- Moves optical filters through a beam 9 mm high. Four in each instrument make 1,600 a year.
- Datum: the line through two M3 threads in the side of a driven shoe, 8 mm apart and centred on the beam's height. The shoe supports the slide up to 5 mm past this line; the rest hangs free, in two places lying flat.
- The beam can reach from 38 to 158 mm along the slide.
- It carries a variable filter, 60 x 12 x 1 mm, and has one open place.
- Two of the four also take four filter holders on the shoe's side: 12 x 20 mm, 2.6 g, with a spigot 9.85 mm square and 2 mm long, and a 3 mm magnet 7.6 mm off centre.
- Two slides work face to face between shoe sides 8 mm apart.
- Room: 167 mm beyond the datum, 7 mm behind it; from the beam's centre 11.5 mm one way, and 10 mm to the shoe's ledge the other.

Two slides share 8 mm, so each is 3 mm thick and 2 mm remains between them. Nothing may stand out into that gap. The 1 mm glass lies in a seat 1.2 mm deep and the screws are countersunk. The holders go on the other face.

The variable filter has a 57 x 9 mm window, which leaves a narrow ledge all round for the glue. Then come the open place and four 10 mm square holes at 12.5 mm pitch, just enough for 12 mm holders. The last hole is at 157.5 mm, still within the beam's reach.

Lying flat, the slide sags. With its whole loaded weight of 0.31 N taken at the tip, and the weakest section throughout, that is 0.31 x 161³ / (3 x 69,000 x 15.5) = 0.4 mm, well inside the gap.

It is milled from 6061 in one set-up, since every seat opens to the same face and the magnet holes go right through. Black anodising cuts stray light. All four are alike; two simply leave the holder places empty.

CAD program (build123d, mm):

```python
"""Filter slide. The brief's datum line lies at x = 12, y = 0 is the beam's centre, and the free end points toward -x. The shoe's side is z = 0."""

from build123d import *

UP = (0, 0, 1)
DOWN = (0, 0, -1)
BACK = (0, 1, 0)
RIGHT = (1, 0, 0)
CLEAR = {2: 2.4, 3: 3.4, 4: 4.5, 5: 5.5}
SMALL_SEAT = 3.1
BLADE_HOLES = [(12, -4), (12, 4)]
BLADE_U = (-154, 18.5)
BLADE_W = 20
BLADE_T = 3
GLASS_SEAT = 1.2
LVF_U = -58
LVF_L = 60
OPEN_U = -95
SINK = {2: 4.5, 3: 6.8, 4: 9}
FILTER_U = (-108, -120.5, -133, -145.5)
SPIGOT = 10
HOLDER_MAGNET_V = 7.6


def at(x, y, z, up=UP):
    """A place whose z axis points along up."""
    return Location(Plane((x, y, z), x_dir=BACK if up[0] else RIGHT, z_dir=up))


def on_z(points, z, up=UP, about=(0, 0)):
    return [at(about[0] + x, about[1] + y, z, up) for x, y in points]


def each(frames, places):
    return [frame * place for frame in frames for place in places]


def block(x, y, z, mode=Mode.ADD):
    """A box between two limits on each axis, in the open BuildPart."""
    with Locations((x[0], y[0], z[0])):
        Box(x[1] - x[0], y[1] - y[0], z[1] - z[0], align=Align.MIN, mode=mode)


def bore(d, depth, places, sink=0):
    """Holes that run down from each place, countersunk to sink."""
    with Locations(*places):
        Cylinder(d / 2, depth, align=(Align.CENTER, Align.CENTER, Align.MAX), mode=Mode.SUBTRACT)
        if sink:
            Cone(d / 2, sink / 2, (sink - d) / 2, align=(Align.CENTER, Align.CENTER, Align.MAX), mode=Mode.SUBTRACT)


def glass_slide(width):
    """A frame with a clear opening, and a seat in which a linear variable coating lies under the face."""
    with BuildPart() as frame:
        block(BLADE_U, (-width / 2, width / 2), (0, BLADE_T))
        with BuildSketch(Plane.XY.offset(BLADE_T)):
            with Locations((LVF_U, 0)):
                Rectangle(LVF_L + 0.2, width - 7.8)
                with GridLocations(LVF_L - 1.2, width - 9.2, 2, 2):
                    Circle(1.6)
        extrude(amount=-GLASS_SEAT, mode=Mode.SUBTRACT)
        with BuildSketch():
            with Locations((LVF_U, 0)):
                RectangleRounded(LVF_L - 3, width - 11, 1.7)
            with Locations((OPEN_U, 0)):
                RectangleRounded(9, width - 11, 4)
        extrude(amount=BLADE_T, mode=Mode.SUBTRACT)
        bore(CLEAR[3], BLADE_T, on_z(BLADE_HOLES, BLADE_T), sink=SINK[3])
    return frame.part


HOLDER_SEATS = on_z([(u, 0) for u in FILTER_U], 0, DOWN)

with BuildPart() as slide:
    add(glass_slide(BLADE_W))
    with BuildSketch():
        with Locations(*[(u, 0) for u in FILTER_U]):
            RectangleRounded(SPIGOT, SPIGOT, 2)
    extrude(amount=BLADE_T, mode=Mode.SUBTRACT)
    bore(SMALL_SEAT, BLADE_T, each(HOLDER_SEATS, [Pos(0, HOLDER_MAGNET_V)]))

result = slide.part
```
